Two of these close the drum of a small ornamental telegraph, so 3,000 are needed a year. Each carries one end of a turning spindle and frames a dial. Distances are from the drum's end face, outward positive.

- Drum: brass tube, bore 41 mm, outside 44.45 mm. It must not be left under hoop stress.
- Inside the drum, other pieces leave 6 mm of depth free near the bore.
- Spindle: 5.93 mm journal, to run freely and in line with the opposite cap.
- A washer 12 mm across bears on the inner face, which lies at +1.2 mm, with 6 N.
- Dial: a disc 40.9 mm across and 0.91 mm thick, to lie below its surround.
- A handle sweeps the full circle with its underside at +5.3 mm.
- A knock puts about 41 N sideways on the bearing.
- Polished, steam-age look.

The cap is turned from C360 brass bar. Spigot, hollow and bearing are cut in one chucking on the solid bar, so the hole is true to the spigot and two caps line up through the drum.

The spigot is 40.94 mm across and 3 mm long. Its 0.06 mm of play is filled with retaining compound, which loads the tube far less than a press fit would. The 6 mm reamed hole gives the spindle 0.07 mm. The web is 1.2 mm thick, so the knock presses on the bearing with 41 / (5.93 × 1.2), about 6 MPa.

On the outside, a 41.4 mm recess takes the dial with 0.5 mm to spare and leaves it 0.3 mm below the lip. From there the face rises to a rim 50 mm across and 4.5 mm high, 0.8 mm under the handle. The recess is opened last, in light cuts, to keep the thin web flat.

The part in FreeCAD (millimetres):

```python
"""End cap."""

import math

import FreeCAD as App
import Part
from FreeCAD import Vector

DRUM_BORE = 41
RIM_D, RIM_H, RIM_FRONT_R, RIM_BACK_R = 50, 4.5, 1.3, 2
RIM_CROWN_D, LIP_H = 47, 3.6  # the face is dished from the crown down to the lip
RECESS_D, RECESS_H = 41.4, 2.4
WALL_T = 1.2
SPIGOT_D, SPIGOT_BORE, SPIGOT_L, SPIGOT_LEAD = DRUM_BORE - 0.06, 38.5, 3, 0.4  # bonded slip fit
BEARING_D = 6  # reamed
WALL_H = RECESS_H - WALL_T


def rim_arc(radius, z, start, end):
    """Quarter round at the rim, centred at height z, angles in degrees."""
    points = []
    for angle in (start, (start + end) / 2, end):
        a = math.radians(angle)
        points.append(Vector(RIM_D / 2 - radius + radius * math.cos(a), 0, z + radius * math.sin(a)))
    return Part.Arc(*points).toShape()


back = Part.makePolygon([
    Vector(BEARING_D / 2, 0, RECESS_H),
    Vector(BEARING_D / 2, 0, WALL_H),
    Vector(SPIGOT_BORE / 2, 0, WALL_H),
    Vector(SPIGOT_BORE / 2, 0, -SPIGOT_L),
    Vector(SPIGOT_D / 2 - SPIGOT_LEAD / 2, 0, -SPIGOT_L),
    Vector(SPIGOT_D / 2, 0, SPIGOT_LEAD - SPIGOT_L),
    Vector(SPIGOT_D / 2, 0, 0),
    Vector(RIM_D / 2 - RIM_BACK_R, 0, 0),
])
back_round = rim_arc(RIM_BACK_R, RIM_BACK_R, -90, 0)
rim = Part.makeLine(
    Vector(RIM_D / 2, 0, RIM_BACK_R),
    Vector(RIM_D / 2, 0, RIM_H - RIM_FRONT_R),
)
front_round = rim_arc(RIM_FRONT_R, RIM_H - RIM_FRONT_R, 0, 90)
front = Part.makePolygon([
    Vector(RIM_D / 2 - RIM_FRONT_R, 0, RIM_H),
    Vector(RIM_CROWN_D / 2, 0, RIM_H),
    Vector(RECESS_D / 2, 0, LIP_H),
    Vector(RECESS_D / 2, 0, RECESS_H),
    Vector(BEARING_D / 2, 0, RECESS_H),
])

profile = Part.Wire(back.Edges + [back_round, rim, front_round] + front.Edges)
cap = Part.Face(profile).revolve(Vector(0, 0, 0), Vector(0, 0, 1), 360)

result = cap
Part.show(result)
```
